- Lead a wiring harness of up to 4 mm from a circuit board into the axis of a gait trainer's hip or knee drive, and keep it off the spinning shaft.
- Datum: joint axis, and the board's face towards the wearer; depth runs into the joint.
- Board: 1.6 mm thick, with a 20 mm hole that has a flat 9 mm from the axis.
- The harness leaves a plug 17 mm from the axis, its centre 3.6 mm in front of the board. A lid lies 5.9 mm in front.
- Its bend radius is at least 3 diameters.
- Hollow shaft, at up to 2,500 rpm: starts at depth 3.1 with an 11.5 mm bore, which narrows to 9 at 14.6.
- A ring magnet, 30 mm outside with a 14 mm bore, spins with the shaft and starts at depth 2.1.
- A tube of 7 mm bore starts at depth 14.3 and turns slowly with the joint.
- A slit rubber bush, 8 mm outside and 4 long, with a neck 7 mm outside and 1 long, grips the harness in this part.
- Grease and warmth. 200 a year.

The harness has to turn through 90 degrees within about 12 mm and then stay central in a spinning bore. A fixed trumpet does both. Its flared inside has a 10.3 mm radius, which gives a 4 mm harness a centreline radius of 12.4 mm, or 3.1 diameters.

The flare is awkward to machine and the part carries almost no load, so it is printed in PA12 powder. Tumbling smooths the surface that the harness touches.

The flange, 21.6 mm across, rests on the board, and a flatted collar fits the hole with 0.1 mm of play, so the guide can't turn once bonded. Behind it the nose narrows to 10 mm, which leaves 0.75 mm to the shaft all round. Collar and taper clear the spinning magnet by 0.57 mm. It ends at depth 13.8, 0.5 mm before the tube.

The rubber bush sits in an 8 mm seat behind the flare, against a lip of 7 mm bore. There the harness is already straight.

CAD program (build123d, mm):

```python
"""Harness guide. A fixed trumpet that takes the harness's whole bend from the board into the joint's axis, and holds its bush.

z runs along the joint's axis, into the joint; the board's face towards the wearer lies at z = 7.9.
"""

import math
from build123d import *

BOARD_Z = 9.5
BOARD_EYE_D = 20
BOARD_EYE_FLAT = 9
BOARD_T = 1.6
GUARD_BORE = 7
HARNESS_BUSH_D, HARNESS_BUSH_L, HARNESS_BUSH_Z = 8, 4, (16.7, 78.5)  # one fixed and one turning: the harness twists between them, where it is straight
GUIDE_FLANGE_D = 21.6
GUIDE_CONE_D = 13.6
GUIDE_NOSE_D = 10
GUIDE_END = 21.7
OUTLET_Z, CABLE_BEND = 4.3, 3.1  # where the harness leaves the board, and a cable's bend radius in diameters
HARNESS_D = {"pelvis": 5, "thigh": 4, "shank": 3}


def outline(points):
    """A polygon; a third number rounds that corner."""
    with BuildSketch() as sketch:
        Polygon(*[p[:2] for p in points], align=None)
        for x, y, radius in [p for p in points if len(p) > 2 and p[2]]:
            fillet(sketch.vertices().sort_by_distance((x, y, 0))[0], radius)
    return sketch.sketch


def rect(x0, x1, y0, y1, radius=0.0):
    with BuildSketch() as sketch:
        with Locations(((x0 + x1) / 2, (y0 + y1) / 2)):
            Rectangle(abs(x1 - x0), abs(y1 - y0))
        if radius:
            fillet(sketch.vertices(), radius)
    return sketch.sketch


def discs(d, points=((0, 0),), bore=0.0):
    with BuildSketch() as sketch:
        with Locations(*points):
            Circle(d / 2)
            if bore:
                Circle(bore / 2, mode=Mode.SUBTRACT)
    return sketch.sketch


def level(plane, at):
    return plane.offset(at * sum(plane.z_dir))


def pad(sketch, start, end, plane=Plane.XY, mode=Mode.ADD):
    extrude(level(plane, min(start, end)) * sketch, abs(end - start), dir=plane.z_dir * sum(plane.z_dir), mode=mode)


def chamfered(profile):
    """A turned profile (diameter, z, chamfer) as plain corners (radius, z)."""
    corners, out = [Vector(p[0] / 2, p[1]) for p in profile], []
    for k, p in enumerate(profile):
        here = corners[k]
        near = (corners[k - 1], corners[(k + 1) % len(corners)])
        out += [here + (other - here).normalized() * p[2] for other in near] if len(p) > 2 else [here]
    return [(v.X, v.Y) for v in out]


def turned(profile, mode=Mode.ADD):
    revolve(Plane.XZ * outline(chamfered(profile)), Axis.Z, mode=mode)


def board_eye(play):
    """The hole in the drive board's middle; its flat clocks the harness guide."""
    with BuildSketch() as sketch:
        Circle(BOARD_EYE_D / 2 - play)
        add(rect(-BOARD_EYE_D, BOARD_EYE_D, -BOARD_EYE_D, play - BOARD_EYE_FLAT), mode=Mode.SUBTRACT)
        fillet(sketch.vertices().group_by(Axis.Y)[0], 2)
    return sketch.sketch


bend, face, back = CABLE_BEND * HARNESS_D["thigh"], BOARD_Z - BOARD_T, BOARD_Z - 0.1
flare, lip = bend - HARNESS_D["thigh"] / 2 - 0.1, HARNESS_BUSH_Z[0] + HARNESS_BUSH_L
throat, mouth = [(d / 2, OUTLET_Z + bend - math.sqrt(flare ** 2 - (bend - d / 2) ** 2)) for d in (HARNESS_BUSH_D, GUIDE_FLANGE_D - 1)]
with BuildSketch() as way:
    with BuildLine():
        Polyline(mouth, (0, mouth[1]), (0, GUIDE_END), (GUARD_BORE / 2, GUIDE_END), (GUARD_BORE / 2, lip), (throat[0], lip), throat)
        RadiusArc(throat, mouth, -flare)
    make_face()
with BuildPart() as guide:
    pad(discs(GUIDE_FLANGE_D), mouth[1], face)
    pad(board_eye(0.1), face, back)
    chamfer(guide.edges().group_by(Axis.Z)[-1], 0.3)
    turned([(0, back), (GUIDE_CONE_D, back), (GUIDE_NOSE_D, back + (GUIDE_CONE_D - GUIDE_NOSE_D) / 2), (GUIDE_NOSE_D, GUIDE_END, 0.3), (0, GUIDE_END)])
    revolve(Plane.XZ * way.sketch, Axis.Z, mode=Mode.SUBTRACT)

result = guide.part
```
